The little finger of a hand prosthesis needs its first bone: a housing for the motor that also carries the load from middle joint to knuckle.

Datum: knuckle axis; x along the finger, z out of its back.
- Gear carrier: butts at x = 5.5, 16 mm wide; barrel 11.5 mm across enters to x = 13.5; M1.6 threads at y = ±5.5, z = 4.1.
- Knuckle block: its nose, 8 mm wide, stops the closing finger on the housing's underside, at x = 5.5 to 7.5, z = 1.6.
- Worm wheel, fixed in that block: with the finger open, its 5 mm wide hooks for the belt's end reach to x = 6.8, up to z = 5.5.
- Motor: 10 mm across, axis at z = 13, ending at x = 32.2 with its terminals. Two 0.6 mm wires run back beside it.
- Middle joint at x = 36.4, z = 12: tip piece, a clevis with cheeks 11.75 mm apart, turning on two buttons with 3.08 mm shanks. Its lugs stop on the housing 4.5° past straight; it must be free to curl to 113°.
- Belt 3 mm wide under the motor, ending in an eye 3.2 mm across that is threaded through; at the joint it bends round a quadrant 5.35 mm wide on the tip piece.
- Return spring 3.2 mm across, hooked on a 1.5 mm pin at x = 40.4, z = 15.5.
- Load: 110 N upward at x = 23.5.

400 a year.

Motor, belt, wires and joint all need shaped room inside one light piece, so it is injection moulded in PA6. The long inside tapers toward the joint to let the core out.

The motor's bore runs from 10.9 to 10.2 mm, close round the motor's far end. At the knuckle it opens to a socket for the carrier's barrel, which takes the bending. The 16 mm flange there has two 1.8 mm holes for the screws.

Outside, the tube is 13.4 mm wide, narrowing to 12.5 mm, and 2 mm higher than wide. The extra height makes room for a belt channel below the motor, 3.9 mm wide at the knuckle and 3.3 mm at the far end. A groove on each side takes a wire.

The end is a rounded tongue 11.5 mm wide, 0.25 mm less than the space between the cheeks. It is slotted for spring and belt, and the lower slot is 5.6 mm wide for the quadrant and open to the bore, so that the belt's eye can pass. Sloping faces ahead of the pivot stop the tip piece when it straightens. Under the belt a small boss holds a 1 mm guide pin.

The model, in CadQuery:

```python
"""Short motor tube."""

import math
import cadquery as cq

RIM_W = 5
MOTOR_Z = 13
ROOF_Z = 7.2
CARRIER_W = 11.5
DIGIT_W = 16
SEAM_X = 5.5
COLLAR_R = 7
SHOULDER_Z = 9
FLANGE_X = 10.5
FLANGE_Z = 1.6
FLANGE_CORNER = 2.6
FLANGE_SCREW = (5.5, 4.1)
BARREL_END = 13.5
LEAD_GROOVE_ANGLE = 38
LEAD_GROOVE_R = (6.3, 5.5)
COLLAR_NOTCH_X, COLLAR_NOTCH_Z, DIMPLES_X = (8.4, 9.6), 17.8, (-17.5, -16)
PINHOLE_D, PINHOLE_X, PINHOLES_Z, PINHOLE_DEPTH = 0.8, 6.5, (5, 9.3), 0.7  # in each side of the flange
TUBE_R, TUBE_LOW_Z, BORE_R = (6.7, 6.25), 11, (5.45, 5.1)
TUBE_L = 36.4  # spindle to middle joint
JOINT_Z = 12
BELT_RAMP, BELT_FLOOR = [(SEAM_X, 4.1), (8, 4.8), (12, 5.25)], (5.2, 5.45)  # the belt's channel and its rounded mouth
HOOK_RECESS = [(SEAM_X, -0.3), (7.05, 3.9), (6.4, 4.95), (SEAM_X, 5.9)]  # takes the wheel's hooks in an open digit, and shuts the belt's end in
TONGUE_W, FORK_W, BORE_END, EAR_R = 11.5, 3.4, -3.3, 3
JAW_W, JAW_X, JAW_Z = 5.6, -5.8, 1.8  # under the spring the fork is wider and open to the bore: the belt's eye passes through
STOP_Z = 1
STOP_SLOPE = 6
CLEVIS_R = 5.5
BUTTON_SHANK_D = 3
PIN_D = 1.5  # pins are knurled where they sit in nylon
SPRING_PIN_AT = (4, 3.5)
GUIDE_PIN_AT, GUIDE_PIN_D, GUIDE_BOSS_W = (-7.2, -7), 1, 6.4  # the pin lies under the belt, and bears it only when it is slack
FAR = 150


def polar(r, angle, about=(0, 0)):
    return about[0] + r * math.cos(math.radians(angle)), about[1] + r * math.sin(math.radians(angle))


def across(width, at=(0, 0)):
    """A side view workplane; what is extruded from it by the width lies evenly about the middle."""
    return cq.Workplane("XZ", origin=(at[0], width / 2, at[1]))


def rod(d, start, end, end_d=None):
    """A cylinder, or a cone, from one point to another."""
    start = cq.Vector(*start)
    way = cq.Vector(*end) - start
    if end_d is None:
        return cq.Solid.makeCylinder(d / 2, way.Length, start, way)
    return cq.Solid.makeCone(d / 2, end_d / 2, way.Length, start, way)


def cross_hole(d, at=(0, 0)):
    return rod(d, (at[0], -FAR, at[1]), (at[0], FAR, at[1]))


def station(x):
    return cq.Workplane("YZ", origin=(x, 0, 0))


def loft(sections, ruled=False):
    return cq.Workplane(obj=cq.Solid.makeLoft([section.val() for section in sections], ruled))


def rounded_section(x, width, z0, z1, radius=0):
    middle = station(x).center(0, (z0 + z1) / 2)
    if radius:
        return middle.rect(width - 2 * radius, z1 - z0 - 2 * radius).offset2D(radius)
    return middle.rect(width, z1 - z0)


def round_section(x, r, at=(0, MOTOR_Z)):
    return station(x).center(*at).circle(r)


def arch_section(x, inset, low, flare=DIGIT_W / 2 - COLLAR_R, corner=FLANGE_CORNER):
    """The flange's section: a round back over the motor, flaring to flat sides."""
    r, drop = COLLAR_R - inset, MOTOR_Z - SHOULDER_Z
    touch = 2 * math.degrees(math.atan(flare / drop))
    side = r + flare
    return (
        station(x)
        .moveTo(side, low + corner)
        .lineTo(side, SHOULDER_Z)
        .tangentArcPoint(polar(r, touch, (0, MOTOR_Z)), relative=False)
        .threePointArc((0, MOTOR_Z + r), polar(r, 180 - touch, (0, MOTOR_Z)))
        .tangentArcPoint((-side, SHOULDER_Z), relative=False)
        .lineTo(-side, low + corner)
        .tangentArcPoint((-side + corner, low), relative=False)
        .lineTo(side - corner, low)
        .tangentArcPoint((side, low + corner), relative=False)
        .close()
    )


def tube_section(x, r):
    return station(x).center(0, (MOTOR_Z + TUBE_LOW_Z) / 2).slot2D(MOTOR_Z - TUBE_LOW_Z + 2 * r, 2 * r, 90)


def tongue_body():
    """The rounded end of the tube, about the middle joint."""
    plane = cq.Plane(origin=(TUBE_L, 0, JOINT_Z), xDir=(0, 0, -1), normal=(0, -1, 0))
    return (
        cq.Workplane(plane)
        .cylinder(TONGUE_W, MOTOR_Z - JOINT_Z + TUBE_R[1] + 0.05)
        .edges("%CIRCLE")
        .fillet(3.8)
    )


def lead_groove(r, way):
    return polar(r, way * LEAD_GROOVE_ANGLE - 90, (0, MOTOR_Z))


def tube_bore():
    """The belt's channel, the motor's bore, the socket for the carrier's barrel, and a groove for each lead."""
    ends = (SEAM_X, TUBE_L + BORE_END)
    bore = loft(
        [
            rounded_section(SEAM_X, FORK_W + 0.5, BELT_FLOOR[0], TUBE_LOW_Z, 0.3),
            rounded_section(TUBE_L + JAW_X, FORK_W - 0.1, BELT_FLOOR[1], TUBE_LOW_Z, 0.3),
        ],
        ruled=True,
    )
    bore = bore.union(across(RIM_W + 0.4).polyline(HOOK_RECESS).close().extrude(RIM_W + 0.4))
    bore = bore.union(
        across(FORK_W)
        .spline(BELT_RAMP)
        .lineTo(BELT_RAMP[-1][0], ROOF_Z)
        .lineTo(SEAM_X, ROOF_Z)
        .close()
        .extrude(FORK_W)
    )
    bore = bore.union(loft([round_section(x, r) for x, r in zip(ends, BORE_R)]))
    bore = bore.union(rod(CARRIER_W + 0.16, (SEAM_X, 0, MOTOR_Z), (BARREL_END + 0.2, 0, MOTOR_Z), end_d=CARRIER_W))
    for way in (-1, 1):
        bore = bore.union(
            loft([round_section(x, half, lead_groove(r - 0.3, way)) for x, r, half in zip(ends, LEAD_GROOVE_R, (1, 0.7))])
        )
    return bore


def fork_slot():
    """The slot in the tube's end, about the middle joint: narrow for the spring, wide for the clevis' quadrant."""
    floor, wall = BELT_FLOOR[1] - JOINT_Z, BORE_END + 1.4
    narrow = loft([rounded_section(wall, FORK_W, 0, 6.2), rounded_section(30, FORK_W + 0.8, 0, 6.8)], ruled=True)
    wide = loft(
        [rounded_section(JAW_X, JAW_W, floor, JAW_Z), rounded_section(30, JAW_W + 0.7, floor - 0.7, JAW_Z + 0.7)],
        ruled=True,
    )
    return narrow.union(wide).translate((TUBE_L, 0, JOINT_Z))


def near(p):
    return TUBE_L + p[0], JOINT_Z + p[1]


def motor_tube():
    part = loft(
        [
            arch_section(SEAM_X, 0, FLANGE_Z),
            arch_section(SEAM_X + 2, 0, FLANGE_Z + 0.1),
            arch_section(FLANGE_X, 0.05, FLANGE_Z + 0.7, 0.25, 1.8),
        ],
        ruled=True,
    )
    part = part.union(loft([tube_section(FLANGE_X, TUBE_R[0]), tube_section(TUBE_L, TUBE_R[1])], ruled=True))
    part = part.union(tongue_body())
    boss = (
        cq.Sketch()
        .polygon([(-10.5, -6), (-9, -8.3), (-5.3, -8.3), (-4.5, -6), (-10.5, -6)])
        .vertices()
        .fillet(0.6)
    )
    part = part.union(across(GUIDE_BOSS_W, near((0, 0))).placeSketch(boss).extrude(GUIDE_BOSS_W))

    for way in (-1, 1):  # seats of the clevis' cheeks
        part = part.cut(rod(2 * CLEVIS_R + 1.8, (TUBE_L, way * TONGUE_W / 2, JOINT_Z), (TUBE_L, way * DIGIT_W, JOINT_Z)))

    # way of the clevis' lugs
    lugs = (
        cq.Sketch()
        .polygon(
            [
                (0, -1),
                (-4, -2.1),
                (JAW_X, -3.4),
                (JAW_X, -7),
                (JAW_X - 0.2, -10),
                (10, -10),
                polar(10, STOP_SLOPE, (0, STOP_Z)),
                (0, STOP_Z),
                (0, -1),
            ]
        )
        .circle(EAR_R, mode="s")
    )
    part = part.cut(across(2 * FAR, near((0, 0))).placeSketch(lugs).extrude(2 * FAR))

    part = part.cut(tube_bore()).cut(fork_slot())
    part = part.cut(
        cq.Workplane(origin=(sum(COLLAR_NOTCH_X) / 2, 0, COLLAR_NOTCH_Z)).box(
            COLLAR_NOTCH_X[1] - COLLAR_NOTCH_X[0], FAR, FAR, centered=(True, True, False)
        )
    )
    for x in DIMPLES_X:
        z = MOTOR_Z + TUBE_R[1] - x * (TUBE_R[0] - TUBE_R[1]) / (TUBE_L - FLANGE_X) + 0.7
        part = part.cut(cross_hole(1.6, (TUBE_L + x, z)))
    for way in (-1, 1):
        y, z = way * FLANGE_SCREW[0], FLANGE_SCREW[1]
        part = part.cut(rod(1.8, (0, y, z), (FLANGE_X, y, z)))
        for z in PINHOLES_Z:
            part = part.cut(
                rod(PINHOLE_D, (PINHOLE_X, way * (DIGIT_W / 2 - PINHOLE_DEPTH), z), (PINHOLE_X, way * DIGIT_W, z))
            )
    part = part.cut(cross_hole(BUTTON_SHANK_D, near((0, 0))))
    part = part.cut(cross_hole(PIN_D, near(SPRING_PIN_AT)))
    return part.cut(cross_hole(GUIDE_PIN_D, near(GUIDE_PIN_AT)))


result = motor_tube()
```
